A walking toy's gearbox has a centre plate and an outer housing on each side. Design the housing. The right side is the left turned half a turn about the vertical; 300,000 a year.

Datum: hip shaft axis, x forward, z up; y outward from the plate's middle.

- Plate: face at y 1, z −5 to 71; 37 wide down to z 24, then narrowing to 28 at z 13, 27 at z −1.8 and 21 at the foot. Its 4.6 mm screw bosses end at y 8, at (−14.1, 45), (12.6, 33), (7.6, 6.5).
- Hold 2 mm gear axles at (8.5, 49), (0.5, 40.7), (−7.2, 32.2), ending at y 17.1, 15.5, 14.6. Gears end at 14.6, 12.3, 12.3.
- Guide a turning 3 mm shaft at (0, 22), side load 19 N, briefly 220 N.
- Support the 4 mm hip shaft.
- Guide a 2.94 mm turning stud, 10 behind and 0.6 below the hip on either side, tip at y 7.3.
- Hold the opposite motor's tail (20.1 × 15.1) at (−8.5, 59), to y 19.2, terminals reachable.
- Clear the near motor's 2 mm shaft at (8.5, 59), ending at y 14.8.
- Carry a switch at y 20.9 by 2 mm holes at (−7.55, 36.8), (−1.05, 36.8).
- Up to z 34, the leg and its crank move outside the housing, from y 16.7.

The shaft and the stud turn directly in this housing, so I mould it in acetal, which runs on steel without bushes. The 3 mm shaft passes through a 1.6 mm wall: 19 N over 3 × 1.6 mm is 4 MPa in walking, and the brief peak makes 46 MPa, still below acetal's yield.

The housing is an open tray with 1.3 mm sides, drawn straight off its core. Posts from the floor hold the axle ends and stop 0.15 to 0.25 mm short of the gears. Three deep cups reach down to the plate's bosses, so short screws are enough.

The stud gets a bore 8.3 mm long, which keeps it square. There are two such bores, front and rear, because the part is turned round on the other side and a different one then lies at the rear.

The motor's tail sits in a pocket that stands out from the wall, with a window for its terminals. Two 2.04 mm pins press into the switch's holes.

CAD program (CadQuery, mm):

```python
"""Gearbox half."""

import math
import cadquery as cq

WALL = 1.6
DRAFT = math.tan(math.radians(0.7))
SIDES = 1, -1
CLEARANCE, WELL, BOSS, CUP = 2.4, 4.6, 4.6, 7.2
GRIP, SPIGOT = 1.5, 0.8
LEAN = 3.5
CRANK = (0, 22)
FORK_Y = (18.4, 19.9)
ECCENTRIC_ROOM = FORK_Y[1] + 1  # the switch is seated here
LEVEL = 10
LINK_T = 1.5
UPPER_LINK_Y = (19.3, 19.3 + LINK_T)
PIN_D = 2.94
STUD_L = 13.5
HIP_SHAFT = (4, 80)
MODULE = 0.5
PINION = 10
WHEELS = (30, 36, 36, 40)
MOTOR_AT, MOTOR_FRONT, SECOND_AXLE_ANGLE = (8.5, 59), 5.8, 226
WHEEL_Y = ((12.8, 14.6), (10.5, 12.3), (8.2, 10), (2.8, 7.2))
AXLE_D = 2
AXLE_Y = ((7.1, 17.1), (1.5, 15.5), (0.6, 14.6))
OUTPUT_D = 3
PLATE, CASE_Y = 1, 16.6
MOTOR_D = 20.1
MOTOR_FLATS = 15.1
MOTOR_L = 25
HOME_AT, HOME_Y, HOME_PITCH = (-4.3, 36.8), ECCENTRIC_ROOM, 6.5


def polar(r, angle, about=(0, 0)):
    return about[0] + r * math.cos(math.radians(angle)), about[1] + r * math.sin(math.radians(angle))


def heading(a, b):
    return math.degrees(math.atan2(b[1] - a[1], b[0] - a[0]))


def meet(a, ra, b, rb, hand):
    """The point ra from a and rb from b, left (1) or right (-1) of the line from a to b."""
    d = math.dist(a, b)
    return polar(ra, heading(a, b) + hand * math.degrees(math.acos((ra * ra + d * d - rb * rb) / (2 * ra * d))), a)


def paired(half):
    """An outline from its right half, given upward."""
    return half + [(-a, b, r) for a, b, r in half[::-1]]


def inset(outline, by):
    """The counterclockwise outline of corners (x, z, radius) moved inward."""
    count, corners = len(outline), [cq.Vector(a, b, 0) for a, b, _ in outline]
    inward = [cq.Vector(0, 0, 1).cross(corners[(k + 1) % count] - corners[k]).normalized() for k in range(count)]
    moved = []
    for k, (a, b, r) in enumerate(outline):
        m, n = inward[k - 1], inward[k]
        turn = m.cross(n).z
        moved.append((a + by * (n.y - m.y) / turn, b + by * (m.x - n.x) / turn, r - math.copysign(by, turn)))
    return moved


def rim(outline, y):
    """The outline as a wire at y, its corners rounded."""
    corners, ends, edges = [cq.Vector(a, y, b) for a, b, _ in outline], [], []
    for k, c in enumerate(corners):
        a, b = (corners[k - 1] - c).normalized(), (corners[(k + 1) % len(corners)] - c).normalized()
        half, r = a.getAngle(b) / 2, outline[k][2]
        ends.append((c + a * (r / math.tan(half)), c + (a + b).normalized() * (r / math.sin(half) - r), c + b * (r / math.tan(half))))
    for k, (start, middle, end) in enumerate(ends):
        edges += [cq.Edge.makeThreePointArc(start, middle, end), cq.Edge.makeLine(end, ends[(k + 1) % len(ends)][0])]
    return cq.Wire.assembleEdges(edges)


def slab(outline, root, tip, by=0.0):
    """A block or pocket that has the outline at its root and narrows by the draft to its tip."""
    wires = [rim(inset(outline, by), root), rim(inset(outline, by + DRAFT * abs(tip - root)), tip)]
    return cq.Workplane(obj=cq.Solid.makeLoft(wires, True))


def turned(p, *steps):
    """A round feature along y through steps (y, diameter)."""
    points = [(0, steps[0][0]), *[(d / 2, y) for y, d in steps], (0, steps[-1][0])]
    return (
        cq.Workplane("XY", origin=(p[0], 0, p[1]))
        .transformed(rotate=(0, -50, 0))
        .polyline(points)
        .close()
        .revolve(360, (0, 0, 0), (0, 1, 0))
    )


def post(p, root, tip, d):
    """A drafted boss or core pin, d across at its tip."""
    return turned(p, (root, d + 2 * DRAFT * abs(tip - root)), (tip, d))


def rod(p, y0, y1, d):
    return turned(p, (y0, d), (y1, d))


CENTRES = [MODULE * (PINION + teeth) / 2 for teeth in WHEELS]
AXLES = [polar(CENTRES[0], 270, MOTOR_AT)]
AXLES += [polar(CENTRES[1], SECOND_AXLE_ANGLE, AXLES[0])]
AXLES += [meet(AXLES[1], CENTRES[2], CRANK, CENTRES[3], -1)]
CASE = paired([(10.5, -5, 2), (13.5, -1.8, 2), (14, 13, 5), (18.5, 24, 5), (18.5, 71.2, 5)])
CASE_WALL = 1.3
CASE_SCREWS = [(-14.1, 45), (12.6, 33), (7.6, 6.5)]
SCREW_SEAT = 9.5
SCREW_JOINT = SCREW_SEAT - GRIP
LEVEL_AT = polar(LEVEL, 180 + LEAN)
HOME_PINS = [(HOME_AT[0] + s * HOME_PITCH / 2, HOME_AT[1]) for s in SIDES]


def screw_well(p, mouth):
    """The head's well, the clearance hole, and the socket that centres the boss."""
    wide, past = WELL + 2 * DRAFT * abs(SCREW_SEAT - mouth), SCREW_JOINT - (SPIGOT + 0.1)
    return turned(
        p,
        (mouth, wide),
        (SCREW_SEAT, WELL),
        (SCREW_SEAT, CLEARANCE),
        (SCREW_JOINT, CLEARANCE),
        (SCREW_JOINT, BOSS + 0.15),
        (past, BOSS + 0.5),
    )


def motor_room(p, root, tip, by):
    """The can's outline, with so much play at the narrow end."""
    narrow = MOTOR_FLATS / 2 + by
    wide = narrow + DRAFT * abs(tip - root)
    flats = (
        cq.Workplane("XY", origin=(p[0], 0, p[1]))
        .polyline([(-wide, root), (wide, root), (narrow, tip), (-narrow, tip)])
        .close()
        .extrude(15, both=True)
    )
    return post(p, root, tip, MOTOR_D + 2 * by).intersect(flats)


def make_gearbox_half():
    inner, tail, end = CASE_Y - WALL, (-MOTOR_AT[0], MOTOR_AT[1]), MOTOR_L - MOTOR_FRONT
    studs, stud_end = [(s * LEVEL_AT[0], LEVEL_AT[1]) for s in SIDES], UPPER_LINK_Y[1] - STUD_L + 1  # the rear one of the two bores bears the level stud

    half = (
        slab(CASE, PLATE, CASE_Y)
        .union(motor_room(tail, inner, end + 1.5, 1.3))
        .cut(slab(CASE, PLATE - 0.1, inner, CASE_WALL))
    )

    bosses = [post(p, inner + 0.5, SCREW_JOINT - SPIGOT, CUP) for p in CASE_SCREWS]
    bosses += [post(p, inner + 0.5, WHEEL_Y[1][1] + 0.25, 4.4) for p in AXLES[1:]]
    bosses += [
        post(AXLES[0], inner + 0.5, 18.3, 4.6),
        rod(AXLES[0], WHEEL_Y[0][1] + 0.15, inner + 0.5, 4.4),
        post((0, 0), inner + 0.5, 11, 7.8),
    ]
    bosses += [post(p, inner + 0.5, stud_end, 5.3) for p in studs]
    bosses += [post(p, inner + 0.5, HOME_Y, 3.4) for p in HOME_PINS]
    bosses += [turned(p, (HOME_Y - 1, 2.04), (HOME_Y + 2.8, 2.04), (HOME_Y + 3.6, 1.6)) for p in HOME_PINS]
    for boss in bosses:
        half = half.union(boss)

    window = (
        cq.Workplane("XZ", origin=(tail[0], end + 2, tail[1]))
        .rect(6.8, 16)
        .extrude(2)
        .edges("|Y")
        .fillet(2)
    )
    pockets = [motor_room(tail, PLATE, end + 0.05, 0.05), window, rod(MOTOR_AT, inner - 1, inner + 0.5, 4)]
    pockets += [post(p, 12, y1 + 0.15, AXLE_D + 0.02) for p, (_, y1) in zip(AXLES, AXLE_Y)]
    pockets += [screw_well(p, CASE_Y + 0.1) for p in CASE_SCREWS]
    pockets += [rod(CRANK, 14, 17, OUTPUT_D + 0.1), post((0, 0), 10, 17, HIP_SHAFT[0] + 0.04)]
    pockets += [
        turned(p, (stud_end - 0.1, PIN_D + 0.22), (CASE_Y - 2, PIN_D + 0.08), (CASE_Y - 0.6, PIN_D + 0.11), (CASE_Y + 0.1, PIN_D + 1.5))
        for p in studs
    ]
    for pocket in pockets:
        half = half.cut(pocket)
    return half


result = make_gearbox_half()
```
